The forearm of a robot arm rolls about its own length on this piece, which a gear turns at the elbow and which bears up to 60 N m, as twist or as bending. Along the axis from the elbow's centre, the gear's square pocket (34 mm across flats, 6.5 mm corners) lies between 35 and 40 mm, a fixed spindle of 20 mm runs through the middle, its ball bearing (20 x 32 x 7 mm) sits at 80 to 87 mm, followed by a 30 mm nut up to 94 mm and a 35 mm potentiometer ring at 95.2 mm. The forearm's frame is laid on from one side, 23 mm from the axis, with M4 holes 10 mm either side of the middle at 104 and 120 mm and 4 mm dowels at 103 and 123 mm, covers screwed on at 112 mm leave 74 mm of diameter inside, and twelve a year are wanted.

Nearly everything here is round and on one axis, so I turn the piece from 7075 bar and mill only the square and the flats.

The square, 33.96 mm across, enters the gear's pocket. Behind it the tube narrows to 36 mm outside over a 28 mm bore, which clears the spindle. This is the weakest section, and 60 N m bends it with only 21 MPa.

The bore grows in steps toward the far end: 32 mm for the bearing, 33.8 mm past the nut, and 35 mm for the potentiometer, which rests on the last step. Bearing, nut and sensor can therefore all go in from that end.

The end is 58 mm in diameter, with flats 46 mm apart. One takes the frame. If its two dowels, 20 mm apart, carried the full 60 N m alone, each would see 3 kN, or about 136 MPa on the 5.5 mm wall. Threads in two other flats hold the covers.

The part in build123d (millimetres):

```python
"""Roll tube."""

from build123d import *

EDGE = 0.3
SLIP = 0.04  # a pilot or a bonded seat is so much under its hole
DOWEL_SEAT = 3.97
TIGHT = 0.015
PITCH = {2: 0.4, 2.5: 0.45, 3: 0.5, 4: 0.7, 5: 0.8, 6: 1, 8: 1.25}
BEARINGS = {  # bore, outside, width, grams
    "MR105": (5, 10, 4, 1.2), "685": (5, 11, 5, 1.9), "618-8": (8, 16, 4, 3), "6700": (10, 15, 4, 1.9), "6801": (12, 21, 5, 6), "63801": (12, 21, 7, 8.5), "6702": (15, 21, 4, 3.6), "6802": (15, 24, 5, 7),
    "6704": (20, 27, 4, 6), "6804": (20, 32, 7, 18), "F6804": (20, 32, 7, 20), "NKI 20": (20, 32, 16, 49), "6710": (50, 62, 6, 34), "CRB 25": (25, 41, 8, 50), "CRB 60": (60, 90, 13, 300),
}
SEATS = {kind: outside - TIGHT for kind, (_, outside, *_) in BEARINGS.items()}
POTS = {"Column": (76, 88), "Joint": (46, 56), "Roll": (23, 35), "Wrist": (38, 46)}  # ring potentiometers: bore, outside
POT_T = 0.8
POT_STACK = 2
GEAR_BORE = 45
OUTPUT_FLOOR = 35
OUTPUT_END = 40
OUTPUT_SQUARE = (34, 6.5)
ROLL_BEARING, ROLL_NUT, ROLL_SEAM, TUBE_END, TUBE_FLAT = 80, (30, 7), 96, 128, 23
TUBE_SCREWS, TUBE_DOWELS = [(x, z) for x in (-10, 10) for z in (104, 120)], [(0, 103), (0, 123)]
BELLY_SCREWS, SPINE_HALF = [(0, 112), (39, 360)], 23
DOWN = (Align.CENTER, Align.CENTER, Align.MAX)
CUT = Mode.SUBTRACT


def half_section(start, outside, inside=(), edge=EDGE):
    """The section of a turned piece: from start, each (diameter, end) of the outside and of the bore, with the outer corners chamfered."""
    def steps(rows):
        return [(d / 2, z) for (d, end), begin in zip(rows, [start, *(z for _, z in rows)]) for z in (begin, end)]
    corners = steps(outside) + steps(inside or [(0, outside[-1][1])])[::-1]
    corners = [Vector(p) for p, q in zip(corners, corners[-1:] + corners) if p != q]
    points = []
    for before, at, after in zip(corners[-1:] + corners, corners, corners[1:] + corners[:1]):
        size = min(edge, (at - before).length / 3, (after - at).length / 3)
        if at.X > 0 and size > 0.1 and (at - before).cross(after - at).Z > 0:
            points += [at + (before - at).normalized() * size, at + (after - at).normalized() * size]
        else:
            points.append(at)
    with BuildSketch(Plane.XZ) as sketch:
        Polygon(*points, align=None)
    return sketch.sketch


def tapped(size, depth=None, through=None):
    """A tapped hole down from each active location: blind with its pilot drilled three pitches deeper, or through a wall."""
    Cylinder(size / 2, through or depth, align=DOWN, mode=CUT)
    if depth:
        Cylinder((size - PITCH[size]) / 2, depth + 3 * PITCH[size], align=DOWN, mode=CUT)


def drilled(d, depth):
    Cylinder(d / 2, depth, align=DOWN, mode=CUT)


def facing(at, normal):
    """A location whose z points out of a face."""
    return Location(Plane(origin=at, z_dir=normal))


def square_hole(square):
    """A hub's drive: a square with round corners, by its flats and its corner radius."""
    with BuildSketch() as sketch:
        RectangleRounded(square[0], square[0], square[1])
    return sketch.sketch


def belly_posts(side):
    return [facing((side * x, y, z), (side, 0, 0)) for x, (y, z) in zip((TUBE_FLAT, SPINE_HALF), BELLY_SCREWS)]


def output_drive():
    """The square that drives in an output gear's pocket."""
    return square_hole((OUTPUT_SQUARE[0] - SLIP, OUTPUT_SQUARE[1]))


ROLL_POT = ROLL_BEARING + BEARINGS["6804"][2] + ROLL_NUT[1]

seat, width = SEATS["6804"], BEARINGS["6804"][2]
with BuildPart() as tube:
    revolve(half_section(OUTPUT_FLOOR + 0.2, [(GEAR_BORE - 1, OUTPUT_END), (GEAR_BORE, OUTPUT_END + 4), (36, ROLL_BEARING - 4), (GEAR_BORE, ROLL_SEAM + 2), (58, TUBE_END)],
                         [(28, ROLL_BEARING), (seat, ROLL_BEARING + width), (POTS["Roll"][1] - 1.2, ROLL_POT + POT_STACK - POT_T), (POTS["Roll"][1] + SLIP, TUBE_END)]), axis=Axis.Z)
    with BuildSketch(Plane.XY.offset(OUTPUT_END)):
        Circle(GEAR_BORE)
        add(output_drive(), mode=CUT)
    extrude(amount=-5, mode=CUT)
    Box(2 * TUBE_FLAT, 2 * TUBE_FLAT, 2 * TUBE_END, mode=Mode.INTERSECT)
    with Locations(*[facing((x, TUBE_FLAT, z), (0, 1, 0)) for x, z in TUBE_SCREWS]):
        tapped(4, through=14)
    with Locations(*[facing((x, TUBE_FLAT, z), (0, 1, 0)) for x, z in TUBE_DOWELS]):
        drilled(DOWEL_SEAT, 8)
    with Locations(belly_posts(1)[0], belly_posts(-1)[0]):
        tapped(3, through=8)

result = tube.part
```
